In the lock of a folding drone arm, a hand lever turns on a short pin, and through that pin it pulls a link tight.

- Lever: 24 mm wide, with a 10.4 mm slot in its middle and 10 mm bores in both cheeks. It turns 70 degrees on the pin under load.
- An M5 screw crosses the pin's axis at mid-length and threads into the link on one side.
- On the other side, under the screw's head, a stack of disc springs, 10 mm across with a 5.2 mm bore, must seat squarely on the pin. The stack works inside the lever's slot.
- Pull: 1.1 kN, shared by the two cheeks.
- Nothing may stand out beyond the lever's sides.
- No grease; spray and grit.
- Needed: 800 a year.

Disc springs cannot sit on a round pin, so the main feature is a flat. A cutter 10.4 mm wide, the width of the slot, sinks a seat 1.5 mm deep in the pin's side, 3.5 mm from the axis. A 5.1 mm hole through its middle passes the screw, which also keeps the pin from turning or sliding out.

The rest is turned from bar: 9.95 mm across for a free fit in the bores, 24 mm long to end flush, with 0.5 mm chamfers.

Seat and hole weaken the pin just where it bends most. Between the cheeks' middles the span is 17.2 mm, so the moment is 1,100 x 17.2 / 4 = 4.7 N m. On the roughly 24 mm³ that remain this is about 195 MPa. Tempered 420 stainless carries that easily and is hard enough to run in the lever. Passivating protects it.

CAD program (CadQuery, mm):

```python
"""Lever pin."""

import cadquery as cq

LINK_SLOT = 10.4
LEVER_WIDE = 24
LEVER_PIN_D = 10
DISC_SEAT = 3.5
CROSS_BORE = 5.1

side = cq.Workplane("YZ", origin=(LEVER_PIN_D / 2, 0, 0))

pin = (
    cq.Workplane("XY")
    .cylinder(LEVER_WIDE, LEVER_PIN_D / 2 - 0.025)
    .edges("%CIRCLE")
    .chamfer(0.5)
    .cut(side.circle(CROSS_BORE / 2).extrude(-LEVER_PIN_D))
    .cut(side.circle(LINK_SLOT / 2).extrude(-(LEVER_PIN_D / 2 - DISC_SEAT)))
)

result = pin
```
